Two folding propeller blades turn on 6 mm shoulder screws, 27 mm either side of a drone's rotor axis, between a hub below and this part above, which also rests on the hub's 18 mm central post. At full speed each blade pulls outward with 2.2 kN, of which about 1.2 kN comes to this part, in opposite directions at its two ends. The screws' heads lie on top of it, and for 2 mm below the head each shoulder is undercut to 5.6 mm. Nylon washers 22 mm across lie between it and the blades, and four countersunk heads, 6.7 mm wide at (±7.5, ±13) mm in the hub below, must stay open to a key from above. It works in spray mist, and 800 a year are needed.

The two pulls oppose each other, so the part is a flat link in tension. I cut it by laser from 4 mm 6061-T6 sheet. The two pivot holes, 6.1 mm, are drilled afterwards in a jig, because their fit and spacing matter more than the outline.

The ends are 22 mm round, to back the washers fully. Across a hole that leaves 15.9 x 4 mm, and 1.2 kN gives 19 MPa. Because of its undercut, the screw bears on the lower 2 mm of the hole only: 1.2 kN over 6 x 2 mm is 100 MPa, well below the sheet's yield of about 275 MPa.

Between the ends the link narrows to 16 mm, with a 21 mm disc over the post. Wider, it would cover the hub's screws; as drawn, it clears their heads by about 1 mm, and the whole propeller comes off without opening the pivots. The inside corners have 6 mm radii to keep the stress even. Tumbling and anodising finish it.

The part in CadQuery (millimetres):

```python
"""Hub strap."""

import cadquery as cq

HUB_W = 22
POST_D = 18
STRAP_W = 16
STRAP_T = 4
PIVOT_HOLE = 6.1
PIVOT_X = 27

pivots = [(-PIVOT_X, 0), (PIVOT_X, 0)]

strap = (
    cq.Workplane("XY")
    .rect(2 * PIVOT_X, STRAP_W)
    .extrude(STRAP_T)
    .union(cq.Workplane("XY").circle(POST_D / 2 + 1.5).extrude(STRAP_T))
    .union(cq.Workplane("XY").pushPoints(pivots).circle(HUB_W / 2).extrude(STRAP_T))
)

# The upright edges at which the outline turns inward
strap = strap.edges("|Z").edges(">Y or <Y").fillet(6)

result = (
    strap.faces(">Z")
    .workplane(origin=(0, 0, STRAP_T))
    .pushPoints(pivots)
    .hole(PIVOT_HOLE)
)
```
